A ring is wanted round the outlet of a ball-throwing head. It finishes the face and hides three screws, and the user takes it off to get at the screws when the throwing wheels need service. It should survive many removals with a flat blade.

Heights count from the floor of a round recess in the face, 71.4 mm across and 5 deep.

- A tube comes up through the middle, 51.74 across at the floor, narrowing by 0.6° a side and ending at 7.5.
- The tube has two opposite holes of 4 mm, their middles 0.7 above the floor.
- The three screw heads sit on a radius of 31, each 5.6 across and 2.4 high.

The ring should end level with the tube. It rolls with the head and now and then meets a 2.7 g ball. We need 3,000 a year, for indoor use.

Frequent removal rules out glue, and screws would show, so the ring snaps on the tube. It is moulded in ABS, 71 mm across and 7.5 high, so it fills the recess and ends level with the tube.

Two barbs stand 0.45 mm inward and enter the tube's holes. Their backs slope, so a firm pull lets them go again without shearing them. Beside each barb the outer wall has a notch 6.5 mm wide that ends 1.2 mm above the face, which is where the blade goes in. Levering there lifts the ring right at its catch.

From below, a ring groove between radii of about 28 and 34 mm clears the three screw heads at any angle and leaves a roof of 1.8 mm. It also keeps the walls between 1.4 and 2 mm, so the visible front does not sink. The outer top edge is rounded to 2.4 mm.

The part in CadQuery (millimetres):

```python
"""Bezel. Snaps on the tube (LINER in the names below) and hides the face screws; it is levered off to reach them when the throwing wheels need service.
The floor of the recess lies at z = 108, and z points out of the face."""

import math
import cadquery as cq

ALU_T = 2.28
BARB = 0.45
PRY_W, PRY_GAP = 6, 1.2  # notches for a blade, where a cover is levered off
FRAME_FRONT = 91
LINER_OD = 52
LINER_FLANGE = 2.2
LAMP_Z = FRAME_FRONT + ALU_T + LINER_FLANGE
FACE_FLOOR = 108
FACE_CROWN = 113
BEZEL_TOP = 115.5
BEZEL_R = 35.5
FACE_SCREW_R = 31
INNER, OUTER = cq.selectors.RadiusNthSelector(0), cq.selectors.RadiusNthSelector(-1)


def tan(degrees):
    return math.tan(math.radians(degrees))


def turned(*corners):
    """A body of revolution about z, from (radius, height) corners."""
    return cq.Workplane("XZ").polyline(corners).close().revolve(360, (0, 0, 0), (0, 1, 0))


def barbs(radius, z, slope=0):
    """Two ramps that stand inward from a bore, on x. They snap into holes whose middles lie at z, and let go again if their backs slope."""
    back = z + 1.55
    crest = back - BARB * tan(slope)
    return (
        cq.Workplane("XZ")
        .polyline([(radius + 0.2, z - 0.6), (radius + 0.2, back + 0.2 * tan(slope)), (radius - BARB, crest), (radius - BARB, min(z + 1, crest - 0.2))])
        .close()
        .extrude(1, both=True)
        .mirror("YZ", union=True)
    )


BEZEL_SNAP = FACE_FLOOR + 0.7


def bezel_notches():
    """A blade goes in here, just above the face and beside each barb."""
    return (
        cq.Workplane("XY", origin=(0, 0, FACE_FLOOR))
        .rarray(2 * BEZEL_R, 1, 2, 1)
        .rect(6, PRY_W + 0.5)
        .extrude(FACE_CROWN + PRY_GAP - FACE_FLOOR, taper=2)
    )


grip, roof = LINER_OD / 2 - (FACE_FLOOR - LAMP_Z) * tan(0.6), BEZEL_TOP - 1.8
ring = (
    turned((grip, FACE_FLOOR), (BEZEL_R, FACE_FLOOR), (BEZEL_R - 0.15, BEZEL_TOP), (grip + 0.08, BEZEL_TOP))
    .faces(">Z").edges(OUTER).fillet(2.4)
)
recess = (
    turned((FACE_SCREW_R - 3.2, FACE_FLOOR), (FACE_SCREW_R + 3.1, FACE_FLOOR), (FACE_SCREW_R + 2.95, roof), (FACE_SCREW_R - 3.05, roof))
    .faces(">Z").edges(OUTER).fillet(1)
    .faces(">Z").edges(INNER).fillet(0.5)
)
bezel = ring.union(barbs(grip, BEZEL_SNAP, 55)).cut(recess).cut(bezel_notches())

result = bezel
```
